The top of a gantry's moving beam needs a trough for a drag chain, plugs and cable clamps. 200 a year, indoors.

Datum: the beam's top, z = 0; y = 0 at the chain's fixed pin; x = 0 is 14 mm in front of the beam's rear edge. The beam spans x = -14 to 30 and y = -433 to 159. A slot for M3 square nuts runs along x = 14.

The chain is 36 wide and centred on x = -9. M3 fixing points (x, y), reached from above only:
- chain end: (-15, -18), (-3, -18)
- plugs: (20, -364), (9, -316), (2, -258), (-10, -204), (-17, -139)
- cable clamps: (-23.4, -375), (6, -95)

Lead clips screw into the slot at y = -26 and -121. An M4 earth screw enters the beam at (22, -323). Switches, 8 wide, sit directly on the beam and slide in the slot over y = -253 to -146 and -6 to 67.

A bracket passes overhead at z = 50.5, and a plate in front at x = 54. Under the bracket a switch flag travels along: it reaches in from the front at z = 49, then hangs down to z = 9.2 between x = 11 and 22.8.

It rides on the moving bridge, so it should be light: 1.5 mm 5052 sheet, laser-cut, bent into a U and anodised. It is 585 mm long and 60 mm wide. The front edge lines up with the beam's, and the rear overhangs by 16 mm to make room for the chain, which clears the rear wall by 1.5 mm. Walls 41 mm high stay 9.5 mm under the bracket and 8 mm under its flag.

Four 3.4 mm holes on the slot line hold the tray down, at y = -415, -285, -75 and 125. Two more on that line take the lead clips' screws.

Most of the floor lies on the beam and every point is reached from above only, so nuts can't go underneath. All nine M3 points are 3 mm holes for pressed-in studs.

Two windows, 10 mm wide, let the switches sit on the beam itself and slide without loosening the tray. The earth screw passes a 4.5 mm hole and clamps the tray to the beam, with the earth lead's lug under its head. Anodising insulates, and at this point it could leave the tray unearthed beside 220 V motor cables. So both faces of the tray are masked round this hole before anodising, and stay bare 10 mm across, enough for the lug's 8 mm ring. The beam's designer is asked for the same bare spot round the screw's thread.

The model, in FreeCAD:

```python
"""Y tray."""

import FreeCAD as App
import Part
from FreeCAD import Vector

CLEARANCE = {3: 3.4, 4: 4.5}
WALL_TOP, SLOT_Z = 44, 28

SPAN = 544
BEAM_Y = 396
TRAY_WIDE, TRAY_HIGH, TRAY_SHEET = 60, 41, 1.5
TRAY_WINDOWS, TRAY_WINDOW = ((92, 165), (305, 412)), 10  # the Y switches slide in these: from and to along the beam, wide
LINK_SCREW = 18
LEAD_CLIPS = (185, 280)  # along the module
JUNCTION_SCREW = 21
BEAM_BOND = (482, 36)  # earth screw: mask both faces of the tray round it, 10 across, before anodising

X_LANE = 7.2  # from cable to cable
PIN_X, PIN_Y = 385, 391  # the chain's fixed pin
CHAIN_WIDE, Y_LANE = 36, 6
TRAY = (9, -430, 155)  # middle across, from, to
TRAY_SCREWS = (-415, -285, -75, 125)

Y_PLUG_AT = {"power": (0, 362), "encoder": (48, 373)}
Z_PLUG_AT = {"encoder": (160, 392), "power": (225, 399)}  # the cables of the Y chain begin here
Y_SADDLE_AT = {"Cable saddle": (10, PIN_Y + 2 * X_LANE),
               "Z cable saddle": (290, PIN_Y - 2.5 * Y_LANE)}
JUNCTION_AT = (106, 380)


def in_tray(x, y):
    """A point of the machine, seen in the tray's own frame."""
    return PIN_Y - TRAY[0] - y, x - PIN_X


def on_beam(y, z=SLOT_Z):
    """A point on the beam's upper wall, by default on its slot, in the tray's own frame."""
    return in_tray(SPAN - y, BEAM_Y - z)


def trough(wide, floor, r):
    """A block as long as the tray, with its two lower long edges rounded."""
    long = TRAY[2] - TRAY[1]
    block = Part.makeBox(wide, long, TRAY_HIGH, Vector(-wide / 2, TRAY[1], floor))
    edges = [e for e in block.Edges
             if abs(e.Length - long) < 1e-4 and abs(e.CenterOfMass.z - floor) < 1e-4]
    return block.makeFillet(r, edges)


def window(start, end):
    """A slot with rounded corners through the floor."""
    x, y = on_beam(end)
    block = Part.makeBox(TRAY_WINDOW, end - start, TRAY_SHEET, Vector(x - TRAY_WINDOW / 2, y, 0))
    return block.makeFillet(2, [e for e in block.Edges if abs(e.Length - TRAY_SHEET) < 1e-4])


# The bent sheet
tray = trough(TRAY_WIDE, 0, 2 * TRAY_SHEET).cut(trough(TRAY_WIDE - 2 * TRAY_SHEET, TRAY_SHEET, TRAY_SHEET))
corners = [e for e in tray.Edges
           if abs(e.CenterOfMass.z - TRAY_HIGH) < 1e-4 and abs(e.Length - TRAY_SHEET) < 1e-4]
tray = tray.makeFillet(TRAY_SHEET, corners)

# Holes through the floor: diameter and places
studs = [(side * (CHAIN_WIDE / 2 - 12) - TRAY[0], -LINK_SCREW) for side in (-1, 1)]
slots = [(TRAY_WIDE / 2 - WALL_TOP + SLOT_Z, y) for y in TRAY_SCREWS]
feet = [in_tray(x + JUNCTION_SCREW, y) for x, y in (*Y_PLUG_AT.values(), JUNCTION_AT, *Z_PLUG_AT.values())]
feet += [in_tray(x, y) for x, y in Y_SADDLE_AT.values()]
clips = [on_beam(y) for y in LEAD_CLIPS]
earth = [on_beam(*BEAM_BOND)]
holes = [(3, studs), (CLEARANCE[3], slots), (3, feet), (CLEARANCE[3], clips), (CLEARANCE[4], earth)]

cutters = [window(start, end) for start, end in TRAY_WINDOWS]
cutters += [Part.makeCylinder(d / 2, TRAY_SHEET, Vector(x, y, 0)) for d, at in holes for x, y in at]

result = tray.cut(cutters).removeSplitter()
Part.show(result)
```
